- Inside an injection mould, this plate passes the push of one central rod to four ejector pins.
- Datum: centre of the plate's back.
- The rod's end face is 36 mm in diameter and pushes at the centre.
- The pins' heads, 22 mm in diameter, rest on the front at (±150, ±130).
- Four M16 studs at (±105, ±130) tie a second plate in front and limit the stroke to 20 mm.
- Box: 400 x 360 mm and 100 mm deep. At rest, at least 60 mm in front of the second plate is needed for return springs.
- Normal load: four springs of 230 N plus the force that frees the part. The machine can push with 109 kN if the pins jam.
- Warm and dry; 40 a year.

The plate works in bending between the central rod and the pins. C45 at 20 mm thickness leaves room for pin heads, second plate and springs.

It measures 380 x 340 mm, which leaves 10 mm to the box on every side, so it can't rub as it moves. The corners are rounded to 20 mm. The only holes are four M16 threads for the studs, through the full 20 mm. The centre and the places under the pins stay solid, because they carry the load.

In normal use the stress is small. If the pins jam, 109 kN gives about 7.8 kNm across the 340 mm section, or 340 MPa, which is more than this steel's yield of about 305 MPa at 20 mm. The machine's ejection force therefore has to be limited for this mould; at 50 kN the stress is 157 MPa.

The plate is cut to outline, drilled, tapped and blackened.

The model, in build123d:

```python
"""Push plate."""

from build123d import *

CUT = Mode.SUBTRACT


def both(half):
    return (-half, half)


def corners(a, b):
    return [(i * a, j * b) for i in (-1, 1) for j in (-1, 1)]


EJECTOR_BOX = (400, 360)
PUSH_PLATE_T = 20
STROKE_STOPS_AT = corners(105, 130)


def point(axis, along, spot):
    """A point from its place along an axis and its two other coordinates, in the order x, y, z."""
    xyz = list(spot)
    xyz.insert("XYZ".index(axis), along)
    return tuple(xyz)


def across(axis, along):
    return {"X": Plane.YZ.offset(along), "Y": Plane.XZ.offset(-along), "Z": Plane.XY.offset(along)}[axis]


def rod(axis, d, span, spots=((0, 0),), mode=Mode.ADD):
    """Cylinders along an axis, one at each spot."""
    with Locations(*(point(axis, sum(span) / 2, spot) for spot in spots)):
        Cylinder(d / 2, abs(span[1] - span[0]), rotation={"X": (0, 90, 0), "Y": (90, 0, 0), "Z": (0, 0, 0)}[axis], mode=mode)


def bore(axis, d, span, spots=((0, 0),)):
    rod(axis, d, span, spots, CUT)


def outline(points):
    """A polygon; a third number rounds that corner."""
    with BuildSketch() as shape:
        with BuildLine():
            Polyline(*(p[:2] for p in points), close=True)
        make_face()
        for u, v, radius in (p for p in points if len(p) > 2 and p[2]):
            fillet(shape.vertices().sort_by_distance((u, v, 0))[0], radius)
    face = shape.face()
    return face if face.normal_at().Z > 0 else -face


def oblong(u, v, radius=0):
    return [(u[0], v[0], radius), (u[1], v[0], radius), (u[1], v[1], radius), (u[0], v[1], radius)]


def prism(axis, points, span, mode=Mode.ADD):
    """An outline drawn across an axis and extruded along it."""
    extrude(across(axis, span[0]) * outline(points), span[1] - span[0], dir=point(axis, 1, (0, 0)), mode=mode)


thickness = PUSH_PLATE_T
d = 16
spots = STROKE_STOPS_AT

with BuildPart() as plate:
    prism("X", oblong(both(EJECTOR_BOX[0] / 2 - 10), both(EJECTOR_BOX[1] / 2 - 10), 20), (0, thickness))
    bore("X", d, (0, thickness), spots)

result = plate.part
```
